Two jobs meet in this part of a robot joint: it carries the magnet ring by which the motor's angle is read, and it clamps the rotor's rear bearing. Datum is the rear face of the bearing's 20 mm bore inner ring, behind which the shaft has an M20 × 0.5 thread 2.3 mm long; a fixed wall with a 25 mm hole fills the first 0.9 mm, and behind it, up to 2.2 mm, the room is 35.2 mm wide. The magnet ring, 30 × 44 × 2 mm with a 34 mm recess in its front, must have that recess's floor 3.5 mm behind the datum, while a 26 mm disc turns separately inside it, from 2.7 mm backwards; rotor, hub and magnet ring run at 3,030 rpm with 40 N of thrust, and 1,000 are built a year.

Since the shaft already has a thread, the hub is its own lock nut. A 22.2 mm nose passes through the wall's hole with 1.4 mm of air and presses on the inner ring. The thread runs the full 2.3 mm. It goes on with medium threadlocker, since a hub that worked loose would free the bearing and shift the measured angle.

Behind the wall the hub widens to a disc 0.9 mm thick, with a 33.97 mm rim that reaches back to 3.5 mm. The magnet ring's recess fits over this rim and is bonded. Inside the rim a 30 mm recess leaves 0.4 mm in front of the other disc and 2 mm round it.

It is turned from 6061-T6. Magnet seat and thread are cut in one chucking, because any run-out between them would show as an error in the angle. Two 1.5 mm holes on a 24.2 mm circle take a pin spanner, as the round rim gives no grip for a wrench.

CAD program (CadQuery, mm):

```python
"""Motor encoder hub. Also the lock nut of the rear bearing, M20 x 0.5

z points forward, from the shaft's rear end; the brief's datum, the bearing's rear face, lies at z = 2.3.
"""

import cadquery as cq

EDGE = 0.2
FIT = 0.03
REAR_BEARING = (20, 27, 4)
SHOULDER_D = 22.2
Z_SHAFT = 10.9
NUT_THREAD = 2.3
OUTPUT_RING, MOTOR_RING, Z_RING = (16.4, 29, 1.2), (30, 44, 2), 8.5
Z_RING_SEAT = Z_RING + OUTPUT_RING[2]
MOTOR_HUB_D, MOTOR_DISC_T = 34, 0.9  # it sits in a recess of its ring
SPANNER_D, SPANNER_PCD = 1.5, 24.2

RING_SEAT = Z_RING_SEAT - Z_SHAFT

# rim
hub = (
    cq.Workplane("XY", origin=(0, 0, RING_SEAT))
    .circle((MOTOR_HUB_D - FIT) / 2)
    .extrude(MOTOR_DISC_T - RING_SEAT)
    .edges("%CIRCLE")
    .chamfer(EDGE)
)

# nose
hub = (
    hub.faces(">Z")
    .workplane()
    .circle(SHOULDER_D / 2)
    .extrude(NUT_THREAD - MOTOR_DISC_T)
    .faces(">Z")
    .edges()
    .chamfer(0.1)
)

# recess
hub = (
    hub.faces("<Z")
    .workplane()
    .circle(MOTOR_RING[0] / 2)
    .cutBlind(RING_SEAT)
    .faces("<Z")
    .edges(cq.selectors.RadiusNthSelector(0))
    .chamfer(0.1)
)

# thread
hub = hub.faces(">Z").workplane().hole(REAR_BEARING[0])

# for a pin spanner
hub = (
    hub.faces(">Z")
    .workplane()
    .polarArray(SPANNER_PCD / 2, 0, 360, 2)
    .hole(SPANNER_D)
)

result = hub
```
